A laser welding head has to go on a robot whose tool face follows ISO 9409-1-80-6-M8: 100 mm outside, a 50 mm bore free to 7 mm depth, six M8 threads on an 80 mm circle and an 8 mm dowel that stands 8 mm proud on that circle, midway between two threads. The head's carrying block has a flat back, 64 mm wide, that covers the middle of the face, with four M6 screws on a 44 × 26 mm rectangle about the axis, the 26 mm in line with the robot's dowel, and it must return to the same place after removal. For that it has a 6 mm dowel hole and an upright dowel slot: seen from the front with the robot's dowel at the top, both lie 26 mm right of the axis, the hole 22 mm above it and the slot 22 mm below. What joins the two sees up to 90 N m of bending when a 20 kg load is accelerated, in weld fume, and is made 2,000 times a year.

The block's screws lie 25.6 mm from the axis, on the rim of the robot's 50 mm bore, so an intermediate disc is bolted on first and then carries the block. I turn it from 6061-T6, then drill and tap it.

It is 100 mm in diameter and 17 mm thick. That depth comes from the M8 screws: 8 mm of grip and a 9 mm counterbore sink their heads 1 mm below the front, so the block lies flat over them. A 49.96 mm spigot, 4 mm long, centres the disc without touching what lies deeper in the bore. The robot's dowel enters a reamed 8 mm hole and sets the angle.

Four M6 threads take the block. Across the narrow 26 mm spacing, 90 N m adds 90 / (2 × 0.026) = 1.7 kN to each screw, a small part of its preload. Two 6 mm dowels, 44 mm apart, bring the head back to its place. The middle has a 30 mm bore.

The model, in FreeCAD:

```python
"""Head adapter."""

import FreeCAD as App
import Part
from FreeCAD import Vector
from math import ceil, cos, radians, sin, tan

PLAY = 0.04
LEAD_IN = 0.5
PITCH = {6: 1}
TAP_DRILL = {6: 5}
CLEARANCE = {8: 9}
COUNTERBORE = {8: 15}


def polar(r, angles, centre=(0, 0)):
    return [(centre[0] + r * cos(radians(a)), centre[1] + r * sin(radians(a))) for a in angles]


def every(count, start=0):
    return [start + 360 * k / count for k in range(count)]


def grid(us, vs):
    return [(u, v) for u in us for v in vs]


def spun(half):
    """A body of revolution from the corners (radius, height) of its half section."""
    corners = [Vector(r, 0, z) for r, z in half]
    face = Part.Face(Part.makePolygon(corners + corners[:1]))
    return face.revolve(Vector(0, 0, 0), Vector(0, 0, 1), 360)


def cutter(kind, d, depth):
    """What one tool takes away, below its own z = 0."""
    r, z = d / 2, -depth
    wall = [(r, 0), (r, z)]
    if kind in ("tap", "ream"):
        r, deeper = (TAP_DRILL[d] / 2, 2 * PITCH[d]) if kind == "tap" else (r - 0.1, 1)
        wall += [(r, z), (r, z - deeper)][0:2]
        z -= deeper
    return spun([(0, 0), *wall, (0, z - r * tan(radians(20)) * (kind in ("drill", "tap", "ream")))])


def machine(body, cuts):
    tools = []
    for kind, centres, mouth, d, depth in cuts:
        tool = cutter(kind, d, depth)
        tools += [tool.translated(Vector(x, y, mouth)) for x, y in centres]
    return body.cut(tools)


TOOL_BOLTS, TOOL_DOWEL = polar(40, every(6)), polar(40, [90])
ADAPTER_FRONT = 17
SPIGOT = (50 - PLAY) / 2
ADAPTER = [
    (15 + LEAD_IN, -4),
    (SPIGOT - LEAD_IN, -4),
    (SPIGOT, -4 + LEAD_IN),
    (SPIGOT, 0),
    (50 - LEAD_IN, 0),
    (50, LEAD_IN),
    (50, ADAPTER_FRONT - LEAD_IN),
    (50 - LEAD_IN, ADAPTER_FRONT),
    (15 + LEAD_IN, ADAPTER_FRONT),
    (15, ADAPTER_FRONT - LEAD_IN),
    (15, -4 + LEAD_IN),
]
BLOCK_BOLTS = grid((-22, 22), (-13, 13))
BLOCK_DOWELS = grid([26], (22, -22))
# kind, centres, height of the mouth, diameter, depth
ADAPTER_CUTS = [
    ("spot", TOOL_BOLTS, ADAPTER_FRONT, COUNTERBORE[8], 9),
    ("drill", TOOL_BOLTS, 8, CLEARANCE[8], 8 + 0.5),
    ("tap", BLOCK_BOLTS, ADAPTER_FRONT, 6, ceil(40 - 30 + 2 * PITCH[6])),
    ("ream", TOOL_DOWEL, ADAPTER_FRONT, 8, ADAPTER_FRONT + 0.5),
    ("ream", BLOCK_DOWELS, ADAPTER_FRONT, 6, 6 + 1.5),
]

piece = machine(spun(ADAPTER), ADAPTER_CUTS)

result = piece
Part.show(result)
```
